Design the link between a robot's shoulder drum and its next roll drive. Heights are from the shoulder axis.

The drum ends in a flat face at 72 mm, 128 mm across, with a 72 mm bore to centre on. Its eight M6 threads lie on a 112 mm circle, in pairs 12° apart on the diagonals, with a 6 mm dowel 52 mm from the centre. The screws' heads must be reachable from outside.

The drive goes in from the far end. Its 108 mm flange bears at 285 mm, on eight M4 and a 5 mm dowel on a 100 mm circle. Opposite the dowel the flange has a notch right through it, 34° wide, open at the rim and cut in to 93.2 mm across. Its body is 92 mm across, its motor 75 mm, and it reaches down to 163 mm. The next link starts at 297 mm. A loose stop ring there must be pushed round by this part, between 94 and 108.4 mm across and up to 307.5 mm, with 370 N m. Brake stops bend the arm with 480 N m. Cables run inside. Sixty a year.

A hollow link with a narrow middle is a natural cored casting, and sand-cast A356-T6 needs only a wooden pattern at this volume.

Outside it runs from a 131 mm collar to a 96 mm waist and back to 118 mm round the drive. At the waist the wall is 4.5 mm, which leaves 6 mm round the motor. The section modulus there is 28,300 mm³, so 480 N m gives 17 MPa.

The lower end has a short spigot for the drum's bore and 18 mm of metal under the screw heads. Four pockets milled from the side let the M6 screws in. A rib along one side holds a 23 mm cable duct, open to the bore.

At the top, a dog 25° wide stands up from the drive's recess to push the stop ring. At 51 mm radius, 370 N m is 7.3 kN, so it is part of the casting, not a screwed piece, with 4 mm radii at its root.

The part in CadQuery (millimetres):

```python
"""Upper arm."""

import math
import cadquery as cq

UPPER_ARM = 450
PITCH = {4: 0.7}
CLEAR = {6: 6.6}
SLIP = 0.04  # play of a pilot, off the shaft
STOCK = 2  # on cast faces that are machined
NOSE = 3  # the output collar stands so far out of its drive

# medium drive, in the top of the arm
BODY_D, MOUNT_D, MOUNT_PCD, MOUNT_M, MOUNT_N, MOUNT_T, MOUNT_SCREW = 92, 108, 100, 4, 8, 5, 12
MOUNT_DOWEL = (5, 10)  # d, length
Z_FRONT = 9
Z_MOUNT = Z_FRONT + MOUNT_T

# shoulder's neck, under the arm
NECK_Z, NECK_PCD, NECK_PAIR, SCREW_Z = 72, 112, (-6, 6), 90
POCKET = (27, 25, 50)  # width, height, and how near it comes to the axis
NECK_BORE, NECK_DOWEL_X = 72, 52
ELBOW_UNDER = -153

NECK_DOWEL = (6, 12)
UPPER_SEAM = UPPER_ARM + ELBOW_UNDER - 1
UPPER_COLLAR_D, UPPER_COLLAR_Z, UPPER_WAIST_D, UPPER_WAIST, UPPER_TOP_D, UPPER_TOP_Z = 131, 89, 96, (104, 198), 118, 274
UPPER_RIB_D, UPPER_RIB_Y = 32, -40.5
UPPER_BORE = 64
ARM_WALL = 4.5
ARM_DOG = (94, 108.4, 25)  # diameters and angle
ARM_STOP_DEPTH = 11.5
ARM_DOG_ANGLE = -180 / MOUNT_N
ARM_DOG_TOP = UPPER_SEAM + ARM_STOP_DEPTH
ARM_DOG_ROOT = 4.1
MOUNT_FLOOR = UPPER_SEAM + NOSE - Z_MOUNT


def turned(points):
    """A round about the z axis, from corners (diameter, z) or (diameter, z, radius)."""
    profile = cq.Sketch().polygon([(p[0] / 2, p[1]) for p in points + points[:1]])
    for d, z, radius in (p for p in points if len(p) > 2):
        corner = cq.selectors.NearestToPointSelector((d / 2, z, 0))
        profile = profile.reset().vertices(corner).fillet(radius)
    return cq.Workplane("XZ").placeSketch(profile.reset()).revolve(360, (0, 0, 0), (0, 1, 0))


def rod(d, start, end, y):
    """An upright round from start to end."""
    return cq.Workplane("XY", origin=(0, y, start)).circle(d / 2).extrude(end - start)


def polar(d, angle):
    return d / 2 * math.cos(math.radians(angle)), d / 2 * math.sin(math.radians(angle))


def bolt_circle(pcd, count, z, start=0):
    return [(*polar(pcd, start + 360 * k / count), z) for k in range(count)]


def drill(body, side, spots, up):
    """Cuts like holes. side: corners (diameter, depth); up: 1 or -1, the way along z that points out of their mouths."""
    cutter = turned([(0, 0)] + [(d, -up * depth) for d, depth in side])
    for spot in spots:
        body = body.cut(cutter.translate(spot))
    return body


def stepped(d, depth, core, deep):
    """Side of a tapped or reamed hole, with the drill that goes before."""
    return [(d, 0), (d, depth), (core, depth), (core, deep), (0, deep + 0.182 * core)]


def reamed(d, depth):
    return stepped(d, depth, d - 0.2, depth + 0.8)


def on_rib_side(edge):
    p = edge.positionAt(0.5)
    return abs(math.hypot(p.x, p.y - UPPER_RIB_Y) - UPPER_RIB_D / 2) < 0.01 and abs(p.x) > 1


def upper_arm_outside():
    low, top = NECK_Z - 3 - STOCK - 1, ARM_DOG_TOP + STOCK + 1
    return (
        turned([(0, low), (UPPER_COLLAR_D, low), (UPPER_COLLAR_D, UPPER_COLLAR_Z + 2, 8),
                (UPPER_WAIST_D + 2, UPPER_WAIST[0], 8), (UPPER_WAIST_D, UPPER_WAIST[1], 250),
                (UPPER_TOP_D, UPPER_TOP_Z, 120), (UPPER_TOP_D, top), (0, top)])
        .union(rod(UPPER_RIB_D, UPPER_COLLAR_Z - 4, UPPER_TOP_Z, UPPER_RIB_Y))  # cable duct
        .edges().filter(on_rib_side).fillet(12)
    )


def upper_arm_room():
    """The core, with its prints."""
    foot, waist, seat = UPPER_BORE - 2 * STOCK, UPPER_WAIST_D - 2 * ARM_WALL, BODY_D - 2 * STOCK
    return (
        turned([(0, 40), (foot, 40), (foot, NECK_Z + 6), (waist + 2, NECK_Z + 12, 5), (waist, UPPER_WAIST[1]),
                (waist + 7, 224), (waist + 15, 256), (seat, 266), (seat, ARM_DOG_TOP + 35), (0, ARM_DOG_TOP + 35)])
        .union(rod(UPPER_RIB_D - 2 * ARM_WALL, UPPER_COLLAR_Z, 250, UPPER_RIB_Y))
    )


def beside_dog(d, low):
    """What is milled away round the upper arm's dog, out to that diameter."""
    inner = ARM_DOG[0] - 0.6
    start, end = ARM_DOG_ANGLE + ARM_DOG[2] / 2, ARM_DOG_ANGLE - ARM_DOG[2] / 2
    return (
        cq.Workplane("XY", origin=(0, 0, low))
        .moveTo(*polar(inner, start))
        .lineTo(*polar(d, start))
        .threePointArc(polar(d, ARM_DOG_ANGLE + 180), polar(d, end))
        .lineTo(*polar(inner, end))
        .threePointArc(polar(inner, ARM_DOG_ANGLE), polar(inner, start))
        .close()
        .extrude(ARM_DOG_TOP - low)
        .edges("|Z")
        .filter(lambda e: abs(math.hypot(e.Center().x, e.Center().y) - d / 2) < 0.01)
        .fillet(ARM_DOG_ROOT)
    )


arm = upper_arm_outside().cut(upper_arm_room())

# What the lathe leaves at both ends: spigot and bore below, the drive's seat above, and there the ring that a dog is milled from
spigot = NECK_BORE - SLIP
arm = arm.cut(turned([
    (0, NECK_Z + 10), (UPPER_BORE, NECK_Z + 10), (UPPER_BORE, NECK_Z - 3), (spigot - 1, NECK_Z - 3),
    (spigot, NECK_Z - 2.5), (spigot, NECK_Z), (150, NECK_Z), (150, 0), (0, 0)]))
arm = arm.cut(turned([
    (0, MOUNT_FLOOR - 22), (BODY_D, MOUNT_FLOOR - 22), (BODY_D, MOUNT_FLOOR - 0.5), (BODY_D + 1, MOUNT_FLOOR),
    (ARM_DOG[0], MOUNT_FLOOR), (ARM_DOG[0], ARM_DOG_TOP), (ARM_DOG[1], ARM_DOG_TOP), (ARM_DOG[1], UPPER_SEAM),
    (150, UPPER_SEAM), (150, UPPER_SEAM + 20), (0, UPPER_SEAM + 20)]))

# diameter and floor of what is cut away beside the dog
for d, low in ((UPPER_TOP_D + 2, UPPER_SEAM), (MOUNT_D + 1, MOUNT_FLOOR)):
    arm = arm.cut(beside_dog(d, low))

# seats of the screws' heads, from the side
width, height, near = POCKET
pocket = (
    cq.Workplane("YZ", origin=(near, 0, SCREW_Z + height / 2))
    .rect(width, height)
    .extrude(20)
    .edges("|X")
    .fillet(2.5)
)
for k in range(4):
    arm = arm.cut(pocket.rotate((0, 0, 0), (0, 0, 1), 45 + 90 * k))

# screws and dowel of the neck
neck_spots = [p for turn in NECK_PAIR for p in bolt_circle(NECK_PCD, 4, NECK_Z, 45 + turn)]
neck_depth = SCREW_Z - NECK_Z
arm = drill(arm, [(CLEAR[6], 0), (CLEAR[6], neck_depth), (0, neck_depth)], neck_spots, -1)
arm = drill(arm, reamed(NECK_DOWEL[0], NECK_DOWEL[1] / 2 + 0.2), [(NECK_DOWEL_X, 0, NECK_Z)], -1)

# for the drive's screws, and the dowel that clocks it
tap_depth = MOUNT_SCREW - MOUNT_T + 1.5
tapped = stepped(MOUNT_M, tap_depth, MOUNT_M - PITCH[MOUNT_M], tap_depth + 2 * PITCH[MOUNT_M])
arm = drill(arm, tapped, bolt_circle(MOUNT_PCD, MOUNT_N, MOUNT_FLOOR), 1)
arm = drill(arm, reamed(MOUNT_DOWEL[0], MOUNT_DOWEL[1] - MOUNT_T + 0.2),
            bolt_circle(MOUNT_PCD, 1, MOUNT_FLOOR, 180 - 180 / MOUNT_N), 1)

result = arm
```
